- Sits between a small video camera and the metal cheek beside it. It holds the camera's tilt by friction and softens vibration.
- Datum: the tilt pivot, on the camera's flat side. The cheek's face is 2.5 mm away.
- The cheek has a pocket 10 mm wide, 14 mm high and 2.2 mm deep, with 2.2 mm corners, centred 3.5 mm below the pivot.
- An M2 screw passes through the pivot; the cheek's hole for it is 2.2 mm.
- A second M2 screw, 7 mm from the pivot, swings 35° about the straight-down position, in a cheek slot 2.4 mm wide.
- The screws squeeze cheek, insert and camera together. The camera's side is 33 mm high and 14 mm deep, and it weighs 20 g.
- It must stay in the cheek while the camera is fitted.
- One design for left and right. 2,000 a year.

Friction, damping and a grip in the pocket all ask for something soft, so I mould this in TPU. The 18 × 25 mm flange fills the 2.5 mm gap and gives the camera a broad face to rub on.

Behind it a plug enters the cheek's pocket. It is 0.2 mm wider and higher than the pocket at its base, so it stays in by itself, and a 0.4 mm chamfer starts it. Plug and flange both taper 1° from the mould's parting.

The pivot hole and the arc slot are 0.4 mm wider than the cheek's, so the screws turn and slide without dragging the soft material along. Around the pivot a ring of 8 mm diameter stands 0.2 mm proud. The camera squeezes it flat, which takes up small errors in the gap and keeps some pressure there. The shape is symmetrical about its upright centre line, so one mould serves both sides.

The model, in build123d:

```python
"""Camera insert. A soft friction pad between camera and cheek. The pivot is the origin."""

import math
from build123d import *

M2, M2_CLOSE, M2_CLEAR = 2, 2.2, 2.4
POST_X = 22
CAMERA_W = 33
TILT_MAX = 35
CLAMP_R = 7  # from the pivot to the clamp screw
CHEEK_T = 6
CHEEK_POCKET, POCKET_DEPTH = (10, 14, 2.2), 2.2  # width, height, radius; one in each face
CAGE_W = 2 * POST_X - CHEEK_T
INSERT_T = (CAGE_W - CAMERA_W) / 2
INSERT_FLANGE, INSERT_DRAFT = (18, 25, 3), 1
INSERT_GRIP, INSERT_EASE = 0.2, 0.4  # by which its plug is tight in the cheek, and its holes are wider than the cheek's
BEAD_D, BEAD_W, BEAD_H = 8, 1, 0.2  # a ring round the pivot that the camera squeezes flat


def section(points):
    """Half of a round piece's section, from points (radius, z)."""
    with BuildSketch(Plane.XZ, mode=Mode.PRIVATE) as shape:
        Polygon(*points, align=None)
    return shape.sketch


def tilt_holes(ease=0):
    """The pivot's hole at the origin, and the clamp screw's arc slot. The ends of the cheek's slot limit the tilt; with ease, the ends here stay clear of the screw."""
    spare = math.degrees((M2_CLEAR - M2) / 2 / CLAMP_R)
    with BuildSketch(mode=Mode.PRIVATE) as holes:
        Circle((M2_CLOSE + ease) / 2)
        with BuildLine(mode=Mode.PRIVATE) as way:
            CenterArc((0, 0), CLAMP_R, -90 - TILT_MAX / 2 + spare, TILT_MAX - 2 * spare)
        SlotArc(way.line.edge(), M2_CLEAR + ease)
    return holes.sketch


(w, h, r), holes = CHEEK_POCKET, tilt_holes(INSERT_EASE)
with BuildPart() as insert:
    with BuildSketch():
        RectangleRounded(*INSERT_FLANGE)
    extrude(amount=INSERT_T, taper=INSERT_DRAFT)
    with BuildSketch(Plane.XY.offset(INSERT_T)):
        with Locations((0, -CLAMP_R / 2)):
            RectangleRounded(w + INSERT_GRIP, h + INSERT_GRIP, r + INSERT_GRIP / 2)
    extrude(amount=POCKET_DEPTH, taper=INSERT_DRAFT)
    chamfer(insert.edges().group_by(Axis.Z)[-1], 0.4)
    extrude(holes, INSERT_T + POCKET_DEPTH, dir=(0, 0, 1), mode=Mode.SUBTRACT)
    revolve(section([(BEAD_D / 2 + s * half, z) for s, half, z in ((-1, BEAD_W / 2, 0), (-1, BEAD_W / 2 - BEAD_H, -BEAD_H), (1, BEAD_W / 2 - BEAD_H, -BEAD_H), (1, BEAD_W / 2, 0))]), Axis.Z)

result = insert.part
```
